The head of a ratchet cable cutter is open on one side, and this part closes it. Coordinates are in mm from the blades' pivot, x toward the handles, y toward the upper handle. The part lies on spacers that stand 7.2 mm above the blades' sliding face.

- M4 threads come through at (58, 31), (78, 29.5) and (61.5, -11.5), each with a nut outside.
- Pin ends rise 1.8 to 2 mm above the spacers: 6.94 mm at (58, 31) and (76, 7), 5 mm at (69.5, 31) and (81.5, 22.5). They must be held sideways and shut in. The worst pushes with 2.4 kN.
- The moving blade's rim, radius 57.6 mm, turns underneath and must not lift away.
- A latch 1.5 mm thick pushes toward -x against the lower edge at (76.5, -9.6) with about 25 N.
- The cable needs the space up to x = 40.
- Rain and mud; 20,000 a year; low cost matters.

A flat piece at this volume and cost is a pressing. It is S355 sheet, pierced and blanked in one die, with the pin seats milled afterwards and black paint against rust.

The pins decide the thickness. They need 2 mm of seat and a floor to shut them in, so the sheet is 3 mm and the floor 1 mm. Allowing for end play and chamfer, the worst pin bears on 1.6 mm: 2,400 / (1.6 × 6.94) = 216 MPa, within the steel's 355 MPa yield.

The nuts' holes are 4.3 mm, a close fit on M4. The edge toward the cable stays beyond x = 47, and the plate covers the blade's rim from there on. At the lower edge the outline turns in to a notch with a 0.5 mm corner at (76.5, -9.6), where the latch's nose lodges. A small pip, 3 mm across and 0.4 mm high, is formed in the same die.

The part in CadQuery (millimetres):

```python
"""Cover."""

import cadquery as cq

COVER_T = 3
PAWL_AT, TOP_AT, ANCHOR_AT = (58, 31), (78, 29.5), (61.5, -11.5)  # under the three nuts
HANDLE_AT = (76, 7)  # the moving handle's pin
SCREWS = [PAWL_AT, TOP_AT]
CLOSE_HOLE = 4.3
PIN_HOLE = 7
PIN_CHAMFER = 0.2
DOWELS = [(69.5, 31), (81.5, 22.5)]
DOWEL_HOLE = 5.05
SEATS = [(PIN_HOLE, [PAWL_AT, HANDLE_AT]), (DOWEL_HOLE, DOWELS)]
COVER_SEAT = 2
PIP_AT, PIP_D, PIP_H = (70.5, 6.3), 3, 0.4  # a half-shear, no narrower than the cover is thick
COVER = [(47, 37.5, 5), (48.5, -21.5, 5), (77.4, -13.3, 1), (76.5, -9.6, 0.5), (82.3, -4.6, 10), (88, -1.8, 3), (87.5, 37.5, 6)]


def blank(corners, thickness):
    """A piece of strip with rounded corners, each a point and its radius."""
    plate = cq.Workplane("XY").polyline([c[:2] for c in corners]).close().extrude(thickness)
    for x, y, r in corners:
        corner = cq.selectors.NearestToPointSelector((x, y, thickness / 2))
        plate = plate.edges("|Z").edges(corner).fillet(r)
    return plate


def seats(depth):
    """The blind seats of the pins, from z = 0 to depth."""
    holes = cq.Workplane("XY")
    for d, places in SEATS:
        holes = holes.pushPoints(places).circle(d / 2)
    return holes.extrude(depth).faces(">Z").edges().fillet(PIN_CHAMFER)


cover = (
    blank(COVER, COVER_T)
    .faces(">Z")
    .workplane(origin=(0, 0, 0))
    .pushPoints([*SCREWS, ANCHOR_AT])
    .hole(CLOSE_HOLE)
    .cut(seats(COVER_SEAT))
)

# the pip, pressed up from inside
pip = cq.Workplane("XY").moveTo(*PIP_AT).circle(PIP_D / 2).extrude(PIP_H)
cover = cover.union(pip.translate((0, 0, COVER_T))).cut(pip)

result = cover
```
